When the hood of a plate washer is shut, a small magnet on it must face a reed switch, so that the drives may run. This part holds the magnet.

- Magnet: a disc 3 mm in diameter and 2 mm thick, its face flush with the part and 3 mm from the switch's nose, on the switch's axis.
- The hood's acrylic side wall is 13 mm from that axis.
- On that wall sits an acrylic rest block, 5 mm thick and 10 mm high, centred on the axis's height. Its front end lies in the plane of the magnet's face, and may be used for fixing.
- No screws, and nothing magnetic near the switch.
- The part may reach 6 mm past the axis and 8 mm forward of the magnet's face.
- 300 a year.

Acrylic answers two needs at once: it is not magnetic, and it bonds to the hood with solvent cement. The block is laser-cut from 5 mm sheet, and only the magnet's pocket is drilled, in a jig. A laser-cut edge is left under stress and crazes when the cement wets it, so the blocks are then annealed, two hours at 80 °C with slow cooling, before they are bonded.

It is a plain bar, 16 mm long and 10 mm high. From the side wall it spans the 13 mm to the switch's axis and goes 3 mm beyond, which leaves about 1.4 mm of acrylic between the pocket and the free end. The two free corners are rounded by 1 mm.

The bar is cemented twice, with its end on the side wall and with its face on the front of the rest block. The two joints stand at right angles, so a knock on the free end does not peel the bar off.

The pocket is 3.1 mm wide and 2 mm deep to its shoulder, so the magnet sits flush, bedded in adhesive. The drill's cone below leaves about 2 mm of material behind it.

CAD program (build123d, mm):

```python
"""Magnet block. It reaches from the hood's side wall past the reed switch's axis; its origin is the middle of the magnet's face.

x runs toward the side wall, y along the block's height, and z toward the switch.
"""

from build123d import *

def pair(half, middle=0):
    return (middle - half, middle + half)


LEFT = -165
HOOD_W = 163
ACRYLIC = 3
HOOD_AT = Pos(LEFT + HOOD_W / 2, 135.5, 174)
REST = (10, 5)
MAGNET = (3, 2)
MAGNET_SEAT = 3.1
MAGNET_RIM = 3
REED_X = -18
CHEEK_X = HOOD_W / 2 - ACRYLIC
MAGNET_REACH = HOOD_AT.position.X + CHEEK_X - REED_X


class Span(BaseSketchObject):
    """A rectangle between two limits each way, with corners of radius r."""

    def __init__(self, u, v, r=0, mode=Mode.ADD):
        face = Face.make_rect(abs(u[1] - u[0]), abs(v[1] - v[0])).moved(Pos(sum(u) / 2, sum(v) / 2))
        super().__init__(face.fillet_2d(r, face.vertices()) if r else face, mode=mode)


class Turned(BasePartObject):
    """A body turned about z from its outline of (diameter, z)."""

    def __init__(self, *outline, mode=Mode.ADD):
        section = Face(Wire.make_polygon([(d / 2, 0, z) for d, z in outline]))
        super().__init__(Solid.revolve(section, 360, Axis.Z), mode=mode)


with BuildPart() as block:
    with BuildSketch() as outline:
        Span((-MAGNET_RIM, MAGNET_REACH), pair(REST[0] / 2))
        fillet(outline.vertices().group_by(Axis.X)[0], 1)
    extrude(amount=-REST[1])
    Turned((0, 0), (MAGNET_SEAT, 0), (MAGNET_SEAT, -MAGNET[1]), (0, -MAGNET[1] - 0.3 * MAGNET_SEAT), mode=Mode.SUBTRACT)

result = block.part
```
